This axle carries and drives one wheel of a rail cart, at 26 rpm. Zero is the wheel's mid-plane; minus is toward the cart's middle, where the drive comes from.

- Hub: -55 to +55, bore 65, pressed on, key 18 x 11 x 90.
- Bearings: bore 60, width 31, centred at -110 and +110.
- Seals run on 75 mm diameter on both sides of the inner bearing and on the wheel side of the outer one. Loose sleeves, 75 mm across and 39.5 long, sit at +55 to +94.5 and at -125.5 to -165.
- Coupling hub: -165 to -265, bore 50, pressed on, key 14 x 9 x 90.

Loads: 26 kN upward and 7.8 kN toward minus, both at 150 mm radius, and 1,017 N m at starting if this wheel takes it all. Grit everywhere. 120 a year.

Bending governs at the wheel and torque at the coupling. The worse bearing carries 18.3 kN, which puts 85 MPa into the keyed 65 mm seat. The 50 mm stub sees 1,017 N m / 23,000 mm³ = 44 MPa in torsion, and its key bears 153 MPa. I choose 42CrMo4, turned, with ground seats.

Diameters fall from a solid 75 mm collar at -94.5 to -55: outward to 65 and 60, inward to 60 and 50. Everything therefore slides on from one end or the other, and the collar takes the thrust and carries a seal.

The inner bearing needs no circlip, because sleeve and coupling hub hold it. For that, the 60 mm journal ends at -164, 1 mm short of the sleeve's end, so the hub presses on the sleeve. Only the outer bearing has a circlip groove, at +125.5; the axle ends at +134. The two key seats are on the same side. Centres in both ends serve turning and grinding.

The model, in CadQuery:

```python
"""Drive axle."""

import math
import cadquery as cq

HUB_W = 110
WHEEL_BORE, WHEEL_GRIP = 65, 0.08  # H6/t6
BEARING_BORE = 60
BEARING_W = 31
BEARING_GRIP = 0.02
BOX_OFFSET = 110  # wheel's middle to each bearing's middle
BEARING_IN, BEARING_OUT = BOX_OFFSET - BEARING_W / 2, BOX_OFFSET + BEARING_W / 2
COLLAR_D = 75
SLEEVE_L = BEARING_IN - HUB_W / 2
CLIP_GROOVE_D, CLIP_GROOVE_W, AXLE_END = 57, 2.15, 134  # groove for DIN 471 60 x 2
RELIEF_W, RELIEF_DEEP, LEAD_IN, CENTRE_DEEP = 3, 0.4, 1, 4.5
SHAFT_D = 50
SHAFT_PLAY = 0.02
WHEEL_KEY = (18, 11, 90)
SHAFT_KEY = (14, 9, 90)
KEY_SUNK = {18: 7, 14: 5.5}
COUPLING_L = 100
COUPLING_SEAT = BEARING_OUT + SLEEVE_L  # from the wheel's middle


def tan(degrees):
    return math.tan(math.radians(degrees))


def turned(profile):
    """Revolves a profile of (radius, z) about Z."""
    return cq.Workplane("XZ").polyline(profile).close().revolve(360, (0, 0, 0), (0, 1, 0))


def centre_hole(z, way):
    """The 60 degree centre in a shaft's end at z, which faces along way."""
    return turned([(0, z), (CENTRE_DEEP * tan(30), z), (0, z - way * CENTRE_DEEP)])


def key_seat(key, at, d):
    """The closed seat of a key in a shaft along Z, on its +X side."""
    width, _, length = key
    return (
        cq.Workplane("YZ")
        .workplane(offset=d / 2 - KEY_SUNK[width])
        .center(0, at)
        .slot2D(length, width, 90)
        .extrude(width)
    )


JOURNAL_D, WHEEL_SEAT_D, STUB_D = BEARING_BORE + BEARING_GRIP, WHEEL_BORE + WHEEL_GRIP, SHAFT_D - SHAFT_PLAY
OUTER_SEATS = [(WHEEL_SEAT_D, -HUB_W / 2, HUB_W / 2 - 1), (JOURNAL_D, HUB_W / 2 - 1, AXLE_END)]
DRIVE_SEATS = [(JOURNAL_D, -BEARING_IN, 1 - COUPLING_SEAT), (STUB_D, 1 - COUPLING_SEAT, -COUPLING_SEAT - COUPLING_L)]


def seat_corners(d, shoulder, end):
    """A ground seat with the relief at its shoulder and the lead-in at its end."""
    way, r = math.copysign(1, end - shoulder), d / 2
    return [
        (r - RELIEF_DEEP, shoulder),
        (r - RELIEF_DEEP, shoulder + way * RELIEF_W),
        (r, shoulder + way * RELIEF_W),
        (r, end - way * LEAD_IN),
        (r - LEAD_IN, end),
    ]


inner = [c for seat in DRIVE_SEATS for c in seat_corners(*seat)]
outer = [c for seat in OUTER_SEATS for c in seat_corners(*seat)]
collar = [(COLLAR_D / 2 - LEAD_IN, -BEARING_IN), (COLLAR_D / 2, LEAD_IN - BEARING_IN), (COLLAR_D / 2, -HUB_W / 2)]
drive_end = inner[-1][1]

clip_groove = (
    cq.Workplane("XY", origin=(0, 0, BEARING_OUT))
    .circle(JOURNAL_D)
    .circle(CLIP_GROOVE_D / 2)
    .extrude(CLIP_GROOVE_W)
)

AXLE_KEY_AT = -COUPLING_SEAT - COUPLING_L / 2

result = (
    turned([(0, drive_end), *reversed(inner), *collar, *outer, (0, AXLE_END)])
    .cut(clip_groove)
    .cut(key_seat(WHEEL_KEY, 0, WHEEL_BORE))
    .cut(centre_hole(AXLE_END, 1))
    .cut(centre_hole(drive_end, -1))
    .cut(key_seat(SHAFT_KEY, AXLE_KEY_AT, SHAFT_D))
)
```
